- This part joins motor, hot end and heatsink to the deck of a print head's carriage.
- Datum: the motor's front face (x forward), its vertical midplane (y, to the right as one looks forward) and the deck (z up).
- NEMA 17 motor, standing on the deck: axis at z = 21, pilot 22 mm across and 2 mm high. Two M3 screws pass back into it at y = ±15.5, z = 5.5.
- Heatsink: clamped by the same screws, its back face at x = 16.
- Hot end: hangs on an M6 threaded tube at x = 11, y = 6.5, locked by a nut under the deck. It brings up about 7 W, and 55 N sideways at a tip 38.5 mm below the deck.
- An M3 screw comes up through the deck at x = 10, y = -11.5 and ends at z = 18. A spring of 8 mm outside diameter stands round it, foot at z = 9.
- A gear on the motor's axis, 11.4 mm across, turns above.
- Quantity: 20,000 a year.

The bar has to conduct heat, hold threads and offer flat faces front and back. 6061-T6 flat bar does all three. It is sawn, milled from three sides, drilled, tapped and anodised black.

It is 16 mm deep, to fill the space between motor and heatsink, and 42 mm long, like the motor. Its 12 mm height gives the M6 tube 12 mm of thread and stays 3.3 mm below the gear.

A scallop of 22.2 mm diameter, 2.3 mm deep, takes the motor's pilot and lines the motor up with the long screws. Those run through 3.4 mm holes.

The spring stands in a pocket 8.5 mm wide and 3 mm deep, which keeps its foot from wandering toward the gear. Below the pocket, 9 mm of M3 thread holds the bar to the deck. Between that thread and the nearby long-screw hole only 0.8 mm of wall is left, so the thread is drilled and tapped in a jig.

The model, in OpenSCAD:

```openscad
// Mount bar. Its origin is on the brief's datum, but x runs backward: the bar lies from x = -16 to 0.

$fn = 96;

M3 = 3;
M6 = 6;
M3_CLEAR = 3.4;
DECK_Z = 38.5;
BAR_W = 16;
BAR_L = 42;
BAR_H = 12;
BAR_CHAMFER = 2;
SCALLOP_D = 22.2;  // takes the NEMA 17 pilot, and so lines the motor up with the screws
SCALLOP_DEPTH = 2.3;
POCKET_D = 8.5;  // keeps the spring's foot off the gear
POCKET_DEPTH = 3;
MOTOR_X = 6;
MOTOR_W = 42;
MOTOR_HOLES = 31;
AXIS_Z = DECK_Z + MOTOR_W / 2;
SCREW_Z = AXIS_Z - MOTOR_HOLES / 2;
MODULE = 0.3;
TEETH = 36;
GEAR_D = MODULE * (TEETH + 2);
FILAMENT_X = -5;
PINCHED_D = 1.66;  // thickness of the filament where it is pressed against the gear
FILAMENT_Y = (GEAR_D + PINCHED_D) / 2;
SPRING_X = -4;
SPRING_Y = -11.5;
eps = 0.01;

// Section across x, drawn in y and z
module bar_profile() {
    difference() {
        polygon([
            [-BAR_L / 2 + BAR_CHAMFER, 0],
            [BAR_L / 2 - BAR_CHAMFER, 0],
            [BAR_L / 2, BAR_CHAMFER],
            [BAR_L / 2, BAR_H],
            [-BAR_L / 2, BAR_H],
            [-BAR_L / 2, BAR_CHAMFER]
        ]);
        for (y = [-MOTOR_HOLES / 2, MOTOR_HOLES / 2])
            translate([y, SCREW_Z - DECK_Z])
                circle(d = M3_CLEAR);
    }
}

module bar() {
    difference() {
        translate([-BAR_W, 0, 0])
            rotate([90, 0, 90])
                linear_extrude(height = BAR_W)
                    bar_profile();

        // Motor pilot scallop
        translate([-SCALLOP_DEPTH, 0, AXIS_Z - DECK_Z])
            rotate([0, 90, 0])
                cylinder(d = SCALLOP_D, h = SCALLOP_DEPTH + eps);

        // Filament hole
        translate([FILAMENT_X - MOTOR_X, FILAMENT_Y, -eps])
            cylinder(d = M6, h = BAR_H + 2 * eps);

        // Spring screw hole and pocket
        translate([SPRING_X - MOTOR_X, SPRING_Y, 0]) {
            translate([0, 0, -eps])
                cylinder(d = M3, h = BAR_H + 2 * eps);
            translate([0, 0, BAR_H - POCKET_DEPTH])
                cylinder(d = POCKET_D, h = POCKET_DEPTH + eps);
        }
    }
}

bar();
```
